The wall of a sputter coater's chamber is a loose glass tube between a metal collar and a hinged lid. Each end of the tube needs a seal that stays on the glass when the lid opens, and when the tube is lifted out for wiping.

- Glass: 165 mm outside, 6 mm wall, 125 mm high, ends ground flat.
- Collar and lid: flat turned faces, 170 and 175 mm across. The collar's bore is 110 mm.
- Inside the lower end, a fixed disc of 141 mm lies 10 mm above the collar, on spacers that reach equally far out. Glass and seal must lift over it.
- Outside, a clear guard leaves a radius of 90 mm.
- Air pressure on the lid: 2.1 kN through the glass wall.
- Vacuum of 0.00001 mbar, argon, room at 15 to 25 °C. No grease and no glue.
- Volume: 300 a year, the same piece at both ends.

An L section does both jobs: a flat lip seals the glass's end, and a skirt holds the seal on. NBR rubber is soft enough to seal dry on ground glass and turned metal. The section has no undercut, so a simple mould with a cavity and a core forms it.

The lip is 2.5 mm thick. The air's force, 0.1 × π/4 × 165² = 2.1 kN, lies on the glass's end of π/4 × (165² − 153²) = 3000 mm² and presses the rubber with 0.7 MPa. No clamp is needed.

The skirt is moulded to 161.6 mm inside and stretched 2% onto the 165 mm glass. It grips over 16.5 mm of height, so the seal comes away with the tube and not with the lid. It also cushions the glass's outer edge.

The lip's bore is moulded to 143 mm, and opens to about 146.5 mm as the seal is stretched onto the glass. That passes the 141 mm disc with nearly 3 mm all round. The disc's spacers keep the lower seal within 4 mm of the centre. At worst the skirt touches the guard, but at least 4 mm of the glass's 6 mm wall still stand on the collar, and it seals. The moulded outside is 170 mm, which leaves room for the stretched skirt inside the guard.

CAD program (FreeCAD, mm):

```python
"""Gasket."""

import FreeCAD as App
import Part
from FreeCAD import Vector
import math

GLASS_D = 165
GASKET_T, GASKET_H, GASKET_BORE = 2.5, 19, 143
GASKET_GRIP = 161.6  # the skirt is moulded 2% under the glass, and stretched on


def outline(points):
    """A polygon of (radius, z), or (radius, z, fillet) where a square corner is round."""
    corners = [Vector(p[0], 0, p[1]) for p in points]
    edges = []
    first = last = None
    for i, p in enumerate(points):
        corner = start = end = corners[i]
        if len(p) == 3:
            back = (corners[i - 1] - corner).normalize() * p[2]
            ahead = (corners[(i + 1) % len(corners)] - corner).normalize() * p[2]
            start, end = corner + back, corner + ahead
        if last is None:
            first = start
        else:
            edges.append(Part.LineSegment(last, start).toShape())
        if len(p) == 3:
            middle = corner + (back + ahead) * (1 - math.sqrt(0.5))
            edges.append(Part.Arc(start, middle, end).toShape())
        last = end
    edges.append(Part.LineSegment(last, first).toShape())
    return Part.Face(Part.Wire(edges))


def turn(points):
    """Revolves an outline of (radius, z) about z."""
    return outline(points).revolve(Vector(0, 0, 0), Vector(0, 0, 1), 360)


outer, grip = GLASS_D / 2 + GASKET_T, GASKET_GRIP / 2
gasket = turn([(GASKET_BORE / 2, 0, 0.8), (outer, 0, 1), (outer, GASKET_H, 1), (grip, GASKET_H), (grip, GASKET_T), (GASKET_BORE / 2, GASKET_T)])

result = gasket
Part.show(result)
```
